- This part encloses a motor's encoder and carries a swivelling signal module on top. Datum: shaft axis and front joint face, z rearward, y up, seen from the rear.
- Front: the rear shield has a 122.4 spigot, 5 high, with an O-ring. M4 threads, 6 deep, lie at (69.5, 33.2), repeated every 90°. A 4 mm dowel stands 6 out at (72.5, 0). The outline is the shield's, 155 square with hollowed corners.
- Rear: a lid over a gasket squeezed to 0.8, lid face at z = 32, M4 screws at (±56, ±43), 4.2 dowel holes at (±72.5, 0). The lid covers the corners.
- Top: module foot 31 square at y = 78.4, x = 16, z = 16, over a gasket squeezed to 0.4, with M3 holes 24 apart and a 20.2 sleeve reaching 10 down.
- Inside: an encoder 56 across, with its cables.
- The module is turned by hand against 2 N m.
- IP64 splash; 10,000 a year.

An open frame between two joints, needed by the ten thousand, is a natural die casting. I use A380, turned on both faces, then drilled and tapped.

The walls are about 3.5 mm thick at the rear opening, and the 122.5 bore fits over the shield's spigot and O-ring. The four housing screws stand in the lobe corners, outside that seal. Their heads sit in open pockets with the seat at z = 24, so M4 × 30 screws reach 6 mm into the shield and the lid hides them. The passages under the seats are cored 9 mm wide to save metal, which leaves 5.4 mm under each head.

The lid's threads get bosses of their own inside the wall. On top, a flat pad takes the module foot round a 20.5 hole. Its M3 threads are 6.5 mm deep in a thinner wall, so ribs behind them keep the holes blind and splash-tight. Dowels place the housing on the shield and the lid on the housing.

The model, in CadQuery:

```python
"""Encoder housing."""

import math
import cadquery as cq

HALF = 77.5  # half the square
LOBE_HALF = 38
FLANK_ANGLE = 27  # the hollows take an M10 cap screw on its washer of 18 (ISO 7092)
LOBE_R = 8
HOLLOW_R = 15
CORNER = (HALF - LOBE_R, 33.2)  # a screw in the corner of a lobe
STOCK = 0.6  # on cast faces that are machined
SEAM = 0.6  # chamfer that is left at a seam
DRAFT_OUT = 1
DRAFT_IN = 2
CAST_R, ROOM_R = 1.5, 3
LEAD = 0.5  # lead-in of bores and spigots
COVER_WALL = 4
HOUSING_AT = 106.5  # the front joint face, counted from the motor's mounting face, as are LID_AT, HOUSING_HEAD_AT and MODULE_AT
LID_AT = 138.5
LID_GAP = 0.8
WALL_BOSS_D = 7.4
PAD_TOP, PAD_W, PAD_DRILLED = 78, 31, 10  # connector pads
MODULE_THREAD = 6.5
PAD_RIB_D = 6
WEB_T = 5.4
SPIGOT_D = 122.5
SPIGOT_H = 5
HOUSING_L = LID_AT - LID_GAP - HOUSING_AT
HOUSING_POCKET_R, HOUSING_HEAD_AT = 5, 130.5
POCKET_WALL = 3.5
LID_SCREW = (56, 43)  # beside the hollows and the lid's upright middle, so that the gasket is squeezed all round
DOWEL_X = 72.5
DOWEL_D = 4
DOWEL_DEPTH = 7
DOWEL_TIGHT, DOWEL_FREE = 3.98, 4.2
MODULE_X, MODULE_AT = -16, 122.5
SWIVEL_HOLES = 24
SLEEVE_HOLE = 20.5
PITCH = {2.5: 0.45, 3: 0.5, 4: 0.7, 5: 0.8, 6: 1, 12: 1.75}
CLEAR = {2.5: 2.9, 3: 3.4, 4: 4.5, 5: 5.5, 6: 6.6}
LID_DEPTH = 7


def polar(radius, angle):
    return radius * math.cos(math.radians(angle)), radius * math.sin(math.radians(angle))


def turned_by(point, angle):
    c, s = polar(1, angle)
    return point[0] * c - point[1] * s, point[0] * s + point[1] * c


def square_of(spacing):
    return [(a * spacing / 2, b * spacing / 2) for b in (-1, 1) for a in (-1, 1)]


QUARTERS = (0, 90, 180, 270)
HOUSING_SCREWS = [turned_by(CORNER, a) for a in QUARTERS]
LID_SCREWS = [(a * LID_SCREW[0], b * LID_SCREW[1]) for a in (-1, 1) for b in (-1, 1)]
DOWELS = [(DOWEL_X, 0), (-DOWEL_X, 0)]
MODULE_RIBS = [(side * SWIVEL_HOLES / 2 - MODULE_X, PAD_TOP - MODULE_THREAD) for side in (-1, 1)]
MODULE_PAD = cq.Plane((-MODULE_X, PAD_TOP, MODULE_AT - HOUSING_AT), (1, 0, 0), (0, 1, 0))


def rear_face(z):
    return cq.Plane((0, 0, z), (1, 0, 0), (0, 0, 1))


def front_face(z):
    return cq.Plane((0, 0, z), (1, 0, 0), (0, 0, -1))


def turned(points):
    """A solid of revolution from (radius, z) corners."""
    return cq.Workplane("XZ").polyline(points).close().revolve(360, (0, 0, 0), (0, 1, 0))


def drafted(outline, z0, z1, angle, radius=0, bevel=0):
    """A prism that narrows from z0 to z1, with its far edge rounded or bevelled."""
    part = cq.Workplane(obj=outline).toPending().extrude(abs(z1 - z0), taper=angle)
    if radius:
        part = part.faces(">Z").edges().fillet(radius)
    if bevel:
        part = part.faces(">Z").edges().chamfer(bevel)
    if z1 < z0:
        part = part.mirror("XY")
    return part.translate((0, 0, z0))


def lean(height, angle):
    return abs(height) * math.tan(math.radians(angle))


def tap_drill(d):
    return round(d - PITCH[d], 2 if d < 3 else 1)


def drilled_depth(d, depth):
    return depth + 3 * PITCH[d]


def blind(d, depth, drill, drilled):
    """A hole of d, and under it the rest of the drilled hole with its 140 degree point."""
    step = [(d / 2, -depth), (drill / 2, -depth)] if drill < d else []
    return turned([(0, 1), (d / 2, 1), *step, (drill / 2, -drilled), (0, -drilled - lean(drill / 2, 20))])


def tapped(d, depth):
    return blind(d, depth, tap_drill(d), drilled_depth(d, depth))


def dowel_drill(d):
    """A tight dowel's hole is reamed after it; that of a free one is only drilled."""
    return DOWEL_D - 0.2 if d < DOWEL_D else d


def dowel_hole(d):
    return blind(d, DOWEL_DEPTH, dowel_drill(d), DOWEL_DEPTH + 1).union(countersink(d + 0.6))


def countersink(d):
    return turned([(0, 0.2), (d / 2 + 0.2, 0.2), (0, -d / 2)])


def at_each(feature, face, points):
    """The feature at each point of a face. Points on a front face are also given as seen from the rear."""
    side = -1 if face.zDir.z < 0 else 1
    places = [cq.Location(face) * cq.Location((x, side * y, 0)) for x, y in points]
    return cq.Workplane().newObject([feature.val().moved(place) for place in places])


def lobes(inset=0):
    """The body's section: a square whose corners are hollowed for the mounting bolts."""
    slope = math.tan(math.radians(FLANK_ANGLE))
    hollow = (LOBE_HALF + HALF * slope) / (1 + slope)
    corners = [turned_by(p, a) for a in QUARTERS for p in ((HALF, -LOBE_HALF), (HALF, LOBE_HALF), (hollow, hollow))]
    outline = cq.Wire.makePolygon([cq.Vector(x, y, 0) for x, y in corners], close=True)
    outline = outline.fillet2D(LOBE_R, sorted(outline.Vertices(), key=lambda v: v.Center().Length)[4:])
    outline = outline.fillet2D(HOLLOW_R, sorted(outline.Vertices(), key=lambda v: v.Center().Length)[:4])
    return outline.offset2D(-inset)[0] if inset else outline


def corner_pocket(radius, angle):
    """The room round a screw head in the corner of a lobe, open to both of its sides."""
    reach = 20 - radius
    pocket = cq.Workplane().center(CORNER[0] + reach, CORNER[1] + reach).rect(40, 40).val()
    pocket = pocket.fillet2D(radius, pocket.Vertices())
    return pocket.moved(cq.Location((0, 0, 0), (0, 0, 1), angle))


def cover_room(wall):
    """The inside of the casting at its open end."""
    inside = (
        cq.Sketch()
        .face(lobes(wall))
        .push(LID_SCREWS + DOWELS)
        .circle(WALL_BOSS_D / 2, mode="s")
        .reset()
        .push(MODULE_RIBS)
        .circle(PAD_RIB_D / 2, mode="s")
        .reset()
    )
    for a in QUARTERS:
        inside = inside.face(corner_pocket(HOUSING_POCKET_R + POCKET_WALL, a), mode="s")
    outline = inside.clean().wires().val()
    return outline.offset2D(-ROOM_R)[0].offset2D(ROOM_R)[0]


def core_pin(d, z0, z1):
    """A blind cored hole, d across at its mouth."""
    tip = (d / 2 - lean(z1 - z0, 3), z1)
    profile = (
        cq.Sketch()
        .polygon([(0, z0), (d / 2, z0), tip, (0, z1), (0, z0)])
        .vertices(cq.selectors.NearestToPointSelector((*tip, 0)))
        .fillet(0.8)
        .reset()
    )
    return cq.Workplane("XZ").placeSketch(profile).revolve(360, (0, 0, 0), (0, 1, 0))


def connector_pad(x, z0, z1):
    return cq.Workplane(origin=(x, PAD_TOP + 0.8 - 1.5, z0)).rect(PAD_W, 3).extrude(z1 - z0, taper=DRAFT_OUT)


def encoder_housing_casting():
    end, core = HOUSING_L + STOCK, SPIGOT_D / 2 - 0.3
    part = (
        drafted(lobes(), SEAM, end, DRAFT_OUT, bevel=STOCK + SEAM / 2)
        .union(drafted(lobes(), SEAM, -STOCK, 45))
        .union(connector_pad(-MODULE_X, SEAM, HOUSING_L - SEAM + 0.1))
        .cut(drafted(cover_room(COVER_WALL), end, SPIGOT_H, DRAFT_IN, CAST_R))
    )
    for a in QUARTERS:
        part = part.cut(drafted(corner_pocket(HOUSING_POCKET_R, a), end, HOUSING_HEAD_AT - HOUSING_AT, 3, 0.8))
    part = part.cut(turned([(0, -STOCK), (core, -STOCK), (core - 0.4, SPIGOT_H), (0, SPIGOT_H)]))
    # The screw passages are cored wide from the front, which lightens the corners
    return (
        part.cut(at_each(core_pin(9, -STOCK, HOUSING_HEAD_AT - HOUSING_AT - WEB_T), rear_face(0), HOUSING_SCREWS))
        .cut(at_each(core_pin(3.3, -STOCK, DOWEL_DEPTH), rear_face(0), LID_SCREWS + DOWELS))
        .cut(at_each(core_pin(3.3, -STOCK, 1), rear_face(0), MODULE_RIBS))
    )


bore = SPIGOT_D / 2
part = (
    encoder_housing_casting()
    .cut(turned([(0, -2), (100, -2), (100, 0), (bore + LEAD, 0), (bore, 1), (bore, SPIGOT_H + 1), (0, SPIGOT_H + 1)]))
    .cut(cq.Workplane(rear_face(HOUSING_L)).box(200, 200, 10, centered=(True, True, False)))
    .cut(cq.Workplane().pushPoints(HOUSING_SCREWS).circle(CLEAR[4] / 2).extrude(HOUSING_L))
    .cut(at_each(dowel_hole(DOWEL_FREE), front_face(0), DOWELS[:1]))
    .cut(at_each(dowel_hole(DOWEL_TIGHT), rear_face(HOUSING_L), DOWELS))
    .cut(at_each(tapped(4, LID_DEPTH), rear_face(HOUSING_L), LID_SCREWS))
)
# Pad of the interface module
part = (
    part.cut(cq.Workplane(MODULE_PAD).box(2 * PAD_W, 2 * PAD_W, 2, centered=(True, True, False)))
    .cut(at_each(tapped(3, MODULE_THREAD), MODULE_PAD, square_of(SWIVEL_HOLES)))
    .copyWorkplane(cq.Workplane(MODULE_PAD))
    .pushPoints([(0, 0)])
    .cskHole(SLEEVE_HOLE, SLEEVE_HOLE + 2 * LEAD, 90, PAD_DRILLED)
)

result = part
```
